A splined bar turns the head of a water-driven sewer hammer. At every blow the piston's nut pulls the bar forward and spins it freely. This part holds the bar back. The datum is the rear face of the bar's bronze bush, on which it runs.

- Bar: a shoulder 26.94 mm across, 0.2 mm behind the datum, then a left-hand thread M22 × 1, 8 mm long with its 2 mm run-out.
- Bush: bore 27 mm with a 0.3 mm chamfer.
- Room: a recess 36 mm across and 11.2 mm deep.
- Spline: lead 135 mm, mean diameter 38 mm.
- Seen from the rear, the bar spins clockwise, 1,000 times a minute. The part must not work loose.
- Its drag must not stop the bar, even with poor lubrication by gritty water. Should the bar stick, up to 25 kN pulls on it.

Forty a year are needed.

Drag decides the diameter. The thrust that spins the bar through the spline also brakes it at this face, so the face must lie close to the axis. At 34.5 mm outside, its mean radius is 15.4 mm. With a friction of 0.5 everywhere, each kN of thrust gives 19 × tan(48.5° − 26.6°) = 7.6 N m at the spline and costs 7.7 N m here. The bar therefore overruns up to a friction of about 0.5.

The drag turns the collar anticlockwise on the bar, which tightens a left-hand thread at each blow.

It is 8 mm thick, turned from 420 stainless and tempered to 34 HRC. If the bar sticks, 25 kN makes about 96 MPa on the face. Two flats, 30 mm apart, take a spanner and leave most of the face whole.

The part in build123d (millimetres):

```python
"""Thrust collar. Z = 0 is its front face, which sits on the bar's shoulder, 0.2 mm behind the datum; Z points to the rear.

A name that ends in _X is a station along the tool, counted toward the rear.
"""

import math
from typing import NamedTuple
from build123d import *

LEFT_HAND = -1
HOUSING_D = 134
PISTON_END_X = 236
NUT_FLANGE = 5
WASHER_T = 8
CLUTCH_L = 29
PRESSURE_T = 6
WASHER_X = PISTON_END_X + NUT_FLANGE
CLUTCH_X = WASHER_X + WASHER_T
PRESSURE_X = CLUTCH_X + CLUTCH_L
DISC_SPRING_X = PRESSURE_X + PRESSURE_T
DISC_SPRINGS = 3
DISC_SPRING_H = 4.6
SPIGOT_X = DISC_SPRING_X + DISC_SPRINGS * DISC_SPRING_H
JOURNAL_FLANGE = 5
BAR_THREAD = 22
BAR_FLOAT = 0.2
THRUST_D, THRUST_AF, THRUST_T = 34.5, 30, 8  # the blow's thrust acts at a small radius, so that the bar overruns up to a friction of 0.5


class Round(NamedTuple):
    """A turned piece. A corner is (diameter, station) or (diameter, station, chamfer); bores start at their mouth."""

    outside: list
    front: list = ()  # the bore from the front
    rear: list = ()  # the bore from the rear
    grooves: list = ()  # (root diameter, from, to)
    galleries: list = ()  # grooves in a bore: (diameter, from, to)
    threads: list = ()  # (male, diameter, pitch, from, to)

    @property
    def x(self):
        return self.outside[0][1]

    @property
    def length(self):
        return self.outside[-1][1] - self.x


JOURNAL_SEAT_X = SPIGOT_X + JOURNAL_FLANGE
THRUST_X = JOURNAL_SEAT_X + BAR_FLOAT
THRUST_COLLAR = Round([(THRUST_D, THRUST_X, 0.3), (THRUST_D, THRUST_X + THRUST_T, 0.5)], [(BAR_THREAD, THRUST_X, 0.1), (BAR_THREAD, THRUST_X + THRUST_T, 0.3)],
                      threads=[(False, BAR_THREAD, LEFT_HAND, THRUST_X, THRUST_X + THRUST_T)])


def broken(corners, x, bore=False):
    """A profile as (radius, z, rounding) points, measured from station x. A negative chamfer rounds the corner; a hollow rounding is negative."""
    points = [Vector(c[0] / 2, c[1] - x) for c in corners]
    beyond = Vector(1 if bore else -1, 0)
    out = []
    for corner, before, here, after in zip(corners, [points[0] + beyond, *points], points, [*points[1:], points[-1] + beyond]):
        size = corner[2] if len(corner) > 2 else 0
        if size:
            first, second = (here + (other - here).normalized() * abs(size) for other in (before, after))
            out += [(first.X, first.Y, 0), (second.X, second.Y, math.copysign(max(-size, 0), (here - before).cross(after - here).Z))]
        else:
            out.append((here.X, here.Y, 0))
    return out


def half_section(shape):
    """What a turned piece is revolved from: its outside, less its bores and grooves."""
    with BuildSketch(Plane.XZ) as section:
        points = broken(shape.outside, shape.x)
        points = [(0, 0, 0), *points, (0, shape.length, 0), (0, 0, 0)]
        with BuildLine():
            for a, b in zip(points, points[1:]):
                RadiusArc(a[:2], b[:2], -b[2]) if b[2] else Line(a[:2], b[:2])
        make_face()
        for bore in filter(None, (shape.front, shape.rear)):
            points = [p[:2] for p in broken(bore, shape.x, bore=True)]
            points = [(0, points[0][1]), *points, (0, points[-1][1])]
            Polygon(*(points if bore is shape.front else points[::-1]), align=None, mode=Mode.SUBTRACT)
        for d, start, end in shape.grooves:
            with Locations((d / 2, start - shape.x)):
                Rectangle(HOUSING_D, end - start, align=Align.MIN, mode=Mode.SUBTRACT)
        for d, start, end in shape.galleries:
            with Locations((0, start - shape.x)):
                Rectangle(d / 2, end - start, align=Align.MIN, mode=Mode.SUBTRACT)
    return section.sketch


with BuildPart() as collar:
    revolve(half_section(THRUST_COLLAR), Axis.Z)
    Box(THRUST_AF, 2 * THRUST_D, 3 * THRUST_T, mode=Mode.INTERSECT)

result = collar.part
```
